On a vacuum gauge head, a stack of ring magnets must be held down by the nut that closes the head, although the nut's lower face stops 17.8 mm above the magnets. A foam ring, 54 mm outside, 32 mm inside and 5 mm thick, lies on the magnets and should end up squeezed by about 30%; the part wanted here fills the rest of the gap round a barrel of non-magnetic stainless steel 304, 31.3 mm in diameter. The nut is a hexagon of 36 mm across flats with a 30.5 mm bore, the magnets' field must reach the cell inside the barrel undisturbed, users lift the part off whenever they clean the head, the head may be warmed to 70 °C, and 500 a year are required.

The foam sets the length. Squeezed by 30% it is 3.5 mm thick, which leaves 17.8 − 3.5 = 14.3 mm to fill. A plain length of aluminium tube does that, sawn to size and tumbled to take off the burrs. No turning is needed, because the foam takes up the saw's error: 0.3 mm more or less changes the squeeze by 6 points.

Aluminium is not magnetic. A mild steel tube in this place would draw off part of the magnets' field.

The tube is 40 mm outside and 32 mm inside. The bore slides over the barrel with 0.35 mm a side. The 4 mm wall gives the nut something to press on all the way round: even at the middle of its flats, the hexagon covers 2 mm of the wall. The lower end stays well inside the foam's 54 mm, so it presses on foam over its whole face.

The part in build123d (millimetres):

```python
"""Magnet spacer."""

from build123d import *

BASE_Z = 24
BASE_WALL = 1.2
NUT_Z = 67
MAGNET, MAGNETS = (60, 32, 8), 3  # about 890 gauss in the middle of the cell
SPACER = (40, 32)
CUSHION_SET = 3.5
MAGNET_Z = BASE_Z + BASE_WALL
SPACER_Z = MAGNET_Z + MAGNETS * MAGNET[2] + CUSHION_SET


def turned(*outline):
    """A round body from the corners (diameter, z) of its section."""
    with BuildPart(mode=Mode.PRIVATE) as p:
        with BuildSketch(Plane.XZ):
            Polygon(*[(d / 2, z) for d, z in outline], align=None)
        revolve(axis=Axis.Z)
    return p.part


def ring(outside, bore, height, z=0):
    return turned((bore, z), (outside, z), (outside, z + height), (bore, z + height))


result = ring(*SPACER, NUT_Z - SPACER_Z)
```
